We need the part that closes the rear of an air cylinder and stops its piston. The datum is a narrow shoulder in the barrel, facing rearward.

Behind the shoulder the barrel is 34 mm in bore. A DIN 472 ring, 34 x 1.5, has its front face 6.1 mm behind the shoulder and keeps this part in. Ahead of the shoulder the bore is 33.1 mm for 2.4 mm, and a 2 mm air port opens there, centred 1.2 mm ahead. Air must get from it to the piston at all times.

The 31.7 mm piston comes to rest 1.7 mm ahead of the shoulder, on a rubber ring 29.4 mm outside, 26.2 mm inside and 2 mm thick, with a 3 mm gap for the air, which this part carries. After 0.3 mm of squeeze, metal must take the load, up to 526 N, of which a closing spring gives 70 N and air the rest. A screw head at the piston's centre, 8.5 mm across, stands 1.2 mm behind its face. Air reaches 0.7 MPa, and a 31 x 1.5 mm O-ring seals the joint. Yearly need: 400.

A round plug with one groove is lathe work, so I turn it from 6061-T6 bar and anodise it.

The body is 33.95 mm across and 6 mm thick, which leaves 0.1 mm of play between ring and shoulder. The O-ring groove leaves 1.2 mm for the 1.5 mm cord, a squeeze of 20 %.

A 31.6 mm nose reaches 1.5 mm further forward. It leaves a gap of 0.75 mm all round inside the 33.1 mm bore, so air from the port can pass it, and the gap in the rubber ring lets it through to the piston's middle. In the nose, a recess of 29.6 mm, 1.7 mm deep, holds the rubber ring with 0.3 mm standing out. When that is squeezed flat, the piston lands on the nose's rim. The rim then shuts the air off from the piston's middle, but only while air presses the piston back. Once that air is vented, the spring's 70 N is left. A ring of 70 Shore rubber, with about 5 MPa and 135 mm², pushes back with 5 x 135 x 0.3 / 2 = 101 N and lifts the piston off the rim, so the ring must be no softer. The recess also gives room for the screw head.

The floor is 5.8 mm thick. At 0.7 MPa it bends with about 1.25 x 0.7 x 17² / 5.8² = 7.5 MPa, so it needs no ribs.

The part in build123d (millimetres):

```python
"""Rear cover. Its rear face is z = 0 and +Z points forward, to the piston; with the cover against its retaining ring, the barrel's shoulder is at z = 6.1."""

from build123d import *

EDGE = 0.3
GLAND_DEPTH = 1.2
GLAND_WIDTH = 2
STATIC_FIT = 0.05
STANDING = (Align.CENTER, Align.CENTER, Align.MIN)
SEAT_D = 34
COVER_T = 6
COVER_EDGE = 0.2
NOSE_D = 31.6
NOSE_L = 1.5
PAD_D = 29.6
PAD_SINK = 1.7


def rims(part, d, z=None):
    """The round edges of diameter d, or those of them at height z."""
    return [e for e in part.edges().filter_by(GeomType.CIRCLE) if abs(2 * e.radius - d) < 1e-4 and (z is None or abs(e.arc_center.Z - z) < 1e-4)]


d = SEAT_D - STATIC_FIT
with BuildPart() as cover:
    Cylinder(d / 2, COVER_T, align=STANDING)
    chamfer(rims(cover, d, 0), EDGE)
    chamfer(rims(cover, d, COVER_T), COVER_EDGE)
    Cylinder(NOSE_D / 2, COVER_T + NOSE_L, align=STANDING)
    with BuildSketch(Plane.XZ), Locations((SEAT_D / 2, COVER_T / 2)):
        Rectangle(2 * GLAND_DEPTH, GLAND_WIDTH)
    revolve(axis=Axis.Z, mode=Mode.SUBTRACT)
    with Locations((0, 0, COVER_T + NOSE_L)):
        Hole(PAD_D / 2, PAD_SINK)
    chamfer(rims(cover, PAD_D, COVER_T + NOSE_L), COVER_EDGE)

result = cover.part
```
